Job: the top skin of a machine canopy, 1,560 wide and 1,300 deep, with its top at 1,950 above the floor.

It lies on two ribs, 40 wide, 300 either side of the middle, with their tops at z 1948, and is welded to them. The side and front sheets of the canopy end at z 1906.5, and your lower edge should finish just above them at 1908, flush with their outer faces. We want no sharp upper edge round the canopy, as it is handled with slings and seen from the gangway.

The canopy's two front corners are cut off by 38 x 38 in plan. On each cut stands a triangular plate, part of the front sheets, that rises to a point at z 1927. Don't collide with it. The rear corners are square. Indoors; 100 a year.

A flat sheet with its four edges folded down 45 degrees answers most of this. The folds replace the sharp edge and stiffen a large sheet that only two ribs support. I choose 2 mm DC01, laser cut and bent, then welded to the ribs and coated with the canopy.

The slopes drop 42 mm, from z 1950 to 1908, and go out by as much. The flat is therefore nominally 1,476 x 1,216 mm, and the lower edge comes out at 1,560 x 1,300 mm. These are sizes of the outer face. The edge is cut square to the slope, so its inner corner would hang down to z 1906.6, only 0.1 mm above the side and front sheets, and a fold half a degree too steep would drop it by 0.4 mm, onto them. A 1 mm chamfer along this inner corner therefore opens the gap to 0.8 mm, which such a fold only halves. It is milled with a hand beveller on the underside of the flat blank, before bending.

At the rear corners the ends of the slopes are cut along a hip. Neighbours don't quite touch there: the seam is 2 mm wide inside and 4 mm outside, so it is filled by TIG welding over a copper backing bar, and ground. At the front corners they follow the hip for only the first 30 mm of the slope, where the seam is as wide and is filled in the same way, then turn inward to the lower edge. This leaves an opening for the triangular plates of the front sheets, which close the cut-off corners.

There are no holes in the sheet, but a slit of up to about 3 mm stays open between the slopes and each triangular plate, and a spill on the roof could drip through it into the canopy. It could also creep in through the 0.8 mm gap under the lower edge. These slits and this gap must be closed with sealant once the side and front sheets are on.

The model, in CadQuery:

```python
"""Roof. The origin is the middle of its upper face, 1950 above the floor; y points to the rear and z up."""

import math
import cadquery as cq

WIDTH = 1560
DEPTH = 1200
SKIN = 2
APRON = 100
ROOF_CHAMFER = 42
ROOF_L = WIDTH - 2 * ROOF_CHAMFER
ROOF_W = DEPTH + APRON - 2 * ROOF_CHAMFER


def flange(edge, length, t, shape):
    """Folds a flange 45 degrees down from an edge at y = edge (x along it, y outward); its shape starts where the bend ends."""
    bend = (
        cq.Workplane("XZ", origin=(0, edge, 0))
        .moveTo(0, -t / 2)
        .rect(length, t)
        .revolve(45, (0, -2 * t), (-1, -2 * t))
    )
    slant = cq.Plane(origin=(0, edge, -2 * t), xDir=(1, 0, 0), normal=(0, 1, 1))
    plate = cq.Workplane(slant).workplane(offset=t).polyline(shape).close().extrude(t)
    return bend.union(plate)


setback = 2 * SKIN * math.tan(math.pi / 8)
slope, gable = ROOF_CHAMFER * math.sqrt(2) - setback, 30
sizes = (ROOF_L - 2 * setback, ROOF_W - 2 * setback)
hip = [(0, 0), (slope / math.sqrt(2), slope)]
clipped = [(0, 0), (gable / math.sqrt(2), gable), ((2 * gable - slope) / math.sqrt(2), slope)]  # stays behind the triangular plates on the front corners

part = cq.Workplane("XY").box(sizes[0], sizes[1], SKIN).translate((0, 0, -SKIN / 2))
for k, (start, end) in enumerate(((hip, hip), (hip, clipped), (clipped, clipped), (clipped, hip))):
    half = sizes[k % 2] / 2
    shape = [(half + u, v) for u, v in start] + [(-half - u, v) for u, v in reversed(end)]
    side = flange(sizes[1 - k % 2] / 2, 2 * half, SKIN, shape)
    part = part.union(side.rotate((0, 0, 0), (0, 0, 1), 90 * k))

result = part.edges("<Z").chamfer(1)  # keeps the lower edge's inner corner clear of the side and front sheets
```
